- The upper eyelid of a robot's eye, seen by visitors from 3 m. It should look like part of an open mechanism.
- Datum: the eye's centre; the lid swings about the sideways axis through it.
- Eyeball: 52 mm across. Pupil: 23.5 mm across, facing forward. Shut, the lid hides the pupil from the front; open, it leaves it free.
- Carrier: a ring on the inboard side only, its face 31.5 mm from the centre. M2 threads at 18 mm radius, 8° forward of vertical (shared with the drive rod's ball), and at 16.5 mm radius, 30° forward.
- From that position the ring swings 27° forward and down, and 43° up and back.
- A 14 mm servo horn turns inside the ring and stands out through the lid's plane.
- Drive: 0.16 to 0.21 N m at stall, 300°/s. 10 a year.

A pressed dome would need a tool for very few pieces. I fold a hood from flat facets instead, in 1 mm aluminium, laser cut and painted yellow.

The front facet's inner face stands 28.5 mm from the centre, 2.5 mm off the ball. Its lower edge is 1.5 mm above the axis in the reference position. Swung down 27°, the outer edge reaches 29.5 × sin 27° - 1.5 × cos 27° = 12.1 mm below the axis, just past the pupil's 11.75 mm. Swung up 43°, it is more than 20 mm above.

Two cheeks fold back by 28° each. The outboard one ends in a short free facet; the inboard one runs on to a flat leg on the ring. The leg has two 2.4 mm holes for the ring's screws and a 15.5 mm hole, 0.75 mm clear of the horn all round. A crest with two wings closes the hood's top.

The model, in CadQuery:

```python
"""Right lid. The origin is the eye's centre; the front facet stands upright, and +x is outboard."""

import math
import cadquery as cq

THICK = 2
THIN = 1
M2, M25, M3, M4 = 2, 2.5, 3, 4  # thread sizes
CLEAR = {M2: 2.4, M25: 2.9, M3: 3.4, M4: 4.5}
HEAD_IN = 25.5
HEAD_OUT = HEAD_IN + THICK
EYE = (70, -36, 14)
OUTRIGGER_T = 6
SHOULDER_T = 0.5
RING_X = HEAD_OUT + OUTRIGGER_T + SHOULDER_T
RING_T = 4.5
LID_FRONT, LID_HALF, LID_LOW, LID_HIGH, LID_MIDDLE = 28.5, 9.8, 1.5, 19, 8
LID_FACET, LID_FACET_FOLD, LID_OUTER_FOLD, LID_INNER_FOLD = 14.7, 28, 45, 18
LID_CREST, LID_CREST_FOLD, LID_WING_FOLD = 9.5, 29, 36
LID_SHOULDER, LID_WRIST, LID_OUTER, LID_DROP = 12, 7, 14, -2
LID_LEG_R, LID_LEG_HOLE = 12.5, 15.5
LID_WINGS = {1: [(-2.2, 15.5), (-1.2, 16.2)], -1: [(-2.2, 15.5), (-2.9, 25.5), (-1.5, 25.5)]}  # outboard and inboard
LID_ARM, LID_SCREW_R, LID_SCREW_STEP = 18, 16.5, 22


def polar(r, angle, centre=(0, 0)):
    return centre[0] + r * math.cos(math.radians(angle)), centre[1] + r * math.sin(math.radians(angle))


def setback(angle, t):
    """From the corner of a fold's outer faces back to where its bend begins."""
    return 2 * t * math.tan(math.radians(angle) / 2)


def outline(plane, points):
    """A polygon on the plane; a third number rounds that corner."""
    corners, runs = [cq.Vector(*p[:2]) for p in points], []
    for k, (corner, point) in enumerate(zip(corners, points)):
        r = (*point, 0)[2]
        if not r:
            runs.append([corner])
            continue
        back = (corners[k - 1] - corner).normalized()
        on = (corners[(k + 1) % len(corners)] - corner).normalized()
        half = back.getAngle(on) / 2
        runs.append([
            corner + back * (r / math.tan(half)),
            corner + (back + on).normalized() * (r / math.sin(half) - r),
            corner + on * (r / math.tan(half)),
        ])
    last = runs[-1][-1]
    sketch = cq.Workplane(plane).moveTo(last.x, last.y)
    for run in runs:
        sketch = sketch.lineTo(run[0].x, run[0].y)
        if len(run) == 3:
            sketch = sketch.threePointArc(run[1], run[2])
    return sketch.close()


def fold(wall, a, b, angle, t):
    """Bends the sheet along the edge a to b of a wall (sketched on that plane, t thick); the metal runs on to the left of a to b,
    and a positive angle folds it up. Gives the next wall's plane (origin at the middle of the edge, x along it, y away from it)
    and the bend."""
    start, end, up = wall.toWorldCoords(a), wall.toWorldCoords(b), wall.zDir
    along = (end - start).normalized()
    middle = (start + end) * 0.5
    centre = 2 * t if angle > 0 else -t  # height of the hinge above the wall's plane
    bend = (
        cq.Workplane(cq.Plane(middle, along, along.cross(up)))
        .moveTo(0, t / 2)
        .rect(math.dist(a, b), t)
        .revolve(abs(angle), (0, centre), (math.copysign(1, angle), centre))
    )
    swung = cq.Plane(middle, along, up).rotated((angle, 0, 0))
    return cq.Plane(middle + up * centre - swung.zDir * centre, along, swung.zDir), bend


def facet(wall, reach, top, angle, shape, end):
    """Folds an upright edge of a wall inward; shape gives the new facet as (reach, height), from that edge and from the eye's centre."""
    rise = (top - LID_LOW) / 2
    root = [(end * reach, top), (end * reach, LID_LOW)][::end]
    plane, bend = fold(wall, *root, -angle, THIN)
    upright = cq.Plane(plane.toWorldCoords((end * (rise + LID_LOW), 0)), plane.yDir * end, plane.zDir)
    leaf = outline(upright, [(0, top), (0, LID_LOW)] + [(end * s, *rest) for s, *rest in shape]).extrude(THIN)
    return upright, bend.union(leaf)


LID_BALL_AT, LID_SCREW_AT = polar(LID_ARM, 90 + LID_MIDDLE), polar(LID_SCREW_R, 90 + LID_MIDDLE + LID_SCREW_STEP)  # (y, z) on a lid whose front stands upright

front, leg_x = cq.Plane.named("XZ", (0, -LID_FRONT, 0)), RING_X + RING_T + THIN - EYE[0]
half, high = LID_HALF - setback(LID_FACET_FOLD, THIN), LID_HIGH - setback(LID_CREST_FOLD, THIN)

lid = outline(front, [(-half, LID_LOW), (half, LID_LOW), (half, high), (-half, high)]).extrude(THIN)
cheeks = {}
for end in (1, -1):
    cheeks[end], cheek = facet(front, half, high - 0.6, LID_FACET_FOLD, [(LID_FACET, LID_LOW), (LID_FACET, LID_SHOULDER)], end)
    lid = lid.union(cheek)
_, outer = facet(cheeks[1], LID_FACET, LID_SHOULDER, LID_OUTER_FOLD, [(LID_OUTER, LID_DROP, 0.3), (LID_OUTER, LID_DROP + 2, 0.5)], 1)
lid = lid.union(outer)

slant = LID_FACET_FOLD + LID_INNER_FOLD
start = cheeks[-1].toWorldCoords((-LID_FACET, 0)).x - THIN * (math.sin(math.radians(slant)) - math.sin(math.radians(LID_FACET_FOLD)))
reach = (start - leg_x - THIN * (1 - math.sin(math.radians(slant)))) / math.cos(math.radians(slant))
inner, inner_facet = facet(cheeks[-1], LID_FACET, LID_SHOULDER, LID_INNER_FOLD, [(reach, LID_DROP), (reach, LID_WRIST)], -1)
leg, leg_bend = fold(inner, (-reach, LID_DROP), (-reach, LID_WRIST), slant - 90, THIN)
y = leg.origin.y
leg_plate = (
    outline(cq.Plane.named("YZ", (leg_x - THIN, 0, 0)), [
        (y, LID_WRIST), (y, LID_DROP), (y + THIN, LID_DROP, 0.5), (y + THIN, -LID_LEG_R, 8),
        (LID_LEG_R, -LID_LEG_R, LID_LEG_R), (LID_LEG_R, LID_LEG_R / 2, 10),
        (LID_BALL_AT[0] + 2, LID_BALL_AT[1] + 4.5, 3), (y + THIN, LID_SCREW_AT[1] + 2.5, 3), (y + THIN, LID_WRIST, 0.5),
    ])
    .pushPoints([(0, 0)]).circle(LID_LEG_HOLE / 2)
    .pushPoints([LID_SCREW_AT, LID_BALL_AT]).circle(CLEAR[M2] / 2)
    .extrude(THIN)
)
lid = lid.union(inner_facet).union(leg_bend).union(leg_plate)

# the crest, and the wings that close it against the facets
crest, crest_bend = fold(front, (-half, high), (half, high), -LID_CREST_FOLD, THIN)
crest_leaf = outline(crest, [(-half, 0), (half, 0), (half, LID_CREST), (-half, LID_CREST)]).extrude(THIN)
lid = lid.union(crest_bend).union(crest_leaf)
for end in (1, -1):
    root = [(end * half, LID_CREST), (end * half, 0.6)][::end]
    plane, wing_bend = fold(crest, *root, -LID_WING_FOLD, THIN)
    mid = (LID_CREST + 0.6) / 2
    wing = outline(plane, [(end * (mid - s), out) for s, out in [(LID_CREST, 0), (0.6, 0), *LID_WINGS[end]]]).extrude(THIN)
    lid = lid.union(wing_bend).union(wing)

result = lid
```
